Two sprung switch blades with a 3 mm steel drive arm between them need a spacer on each side of the arm, 30,000 a year, to limit how far they close when they leave the 4 mm contact tongue. With x forward and y along the blade from the hinge axis, 5 mm pins cross at (10, 37.5) and (10, 52.5), the arm begins at y = 27.5, the blades' front edge is at x = 20, and the arm's back edge, which meets the tongue when closed, runs from (8, 66.5) to (18, 100). Clips squeeze the blades with 110 N each at y = 78 and 93; closed, the blades' inner faces are 5 mm apart and must not touch the spacer, while open, the 0.5 mm contact spots on those faces should stay about 3 mm apart.

The thickness has to suit both positions. Closed, there is (5 − 3) / 2 = 1 mm between arm and blade, so a 0.6 mm shim leaves 0.4 mm free and the clips' whole force reaches the contacts. Open, the blades rest on 3 + 2 × 0.6 = 4.2 mm, which leaves 3.2 mm between spots at the shim and slightly less towards the blade tips.

An 18 × 30 mm patch surrounds both pins, with 5.1 mm holes so that the shim floats. A patch alone would end at y = 57.5, well short of the clips, and the blades would tilt over its edge and close further. A finger therefore runs on to about y = 85, halfway between the clips. Its back edge follows the arm's, because anything standing well out there would run into the tongue.

Arm and blades are at the same potential, so the shim need not insulate. It is pierced and blanked from copper strip, then tumbled.

CAD program (OpenSCAD, mm):

```openscad
// Shim.

$fn = 96;

BLADE_W = 40;
PIN_HOLE = 5.1;
PINS = [[10, 37.5], [10, 52.5]];
SHIM_W = 18;
SHIM_L = 30;
SHIM_T = 0.6;  // 0.4 clear of the closed blade
FINGER_FRONT = 18;  // the shim's finger keeps the open blades apart under the clips
FINGER_END = 15;
ARM_BACK = 18;
ARM_FOOT = 27.5;
STOP_AT = 100;  // closed stop: the arm's back on the tongue's nose
STOP_L = 35;
STOP_SLANT = 17;
eps = 0.01;

// a point on the slanted stop line, y along it from its top
function on_stop(y) = [ARM_BACK + y * sin(STOP_SLANT), STOP_AT + y * cos(STOP_SLANT)];

SHIM = [
    [BLADE_W / 2 - SHIM_W, ARM_FOOT + SHIM_L],
    [BLADE_W / 2 - SHIM_W, ARM_FOOT],
    [BLADE_W / 2, ARM_FOOT],
    [BLADE_W / 2, ARM_FOOT + SHIM_L],
    [FINGER_FRONT, ARM_FOOT + SHIM_L],
    [FINGER_FRONT, STOP_AT - FINGER_END],
    on_stop(-FINGER_END),
    on_stop(-STOP_L)
];

// rounds outer and inner corners alike
module rounded(points, radius) {
    offset(r = radius)
        offset(r = -2 * radius)
            offset(delta = radius)
                polygon(points);
}

module shim() {
    difference() {
        linear_extrude(height = SHIM_T, center = true)
            rounded(SHIM, SHIM_T);
        for (p = PINS)
            translate(p)
                cylinder(h = SHIM_T + 2 * eps, d = PIN_HOLE, center = true);
    }
}

shim();
```
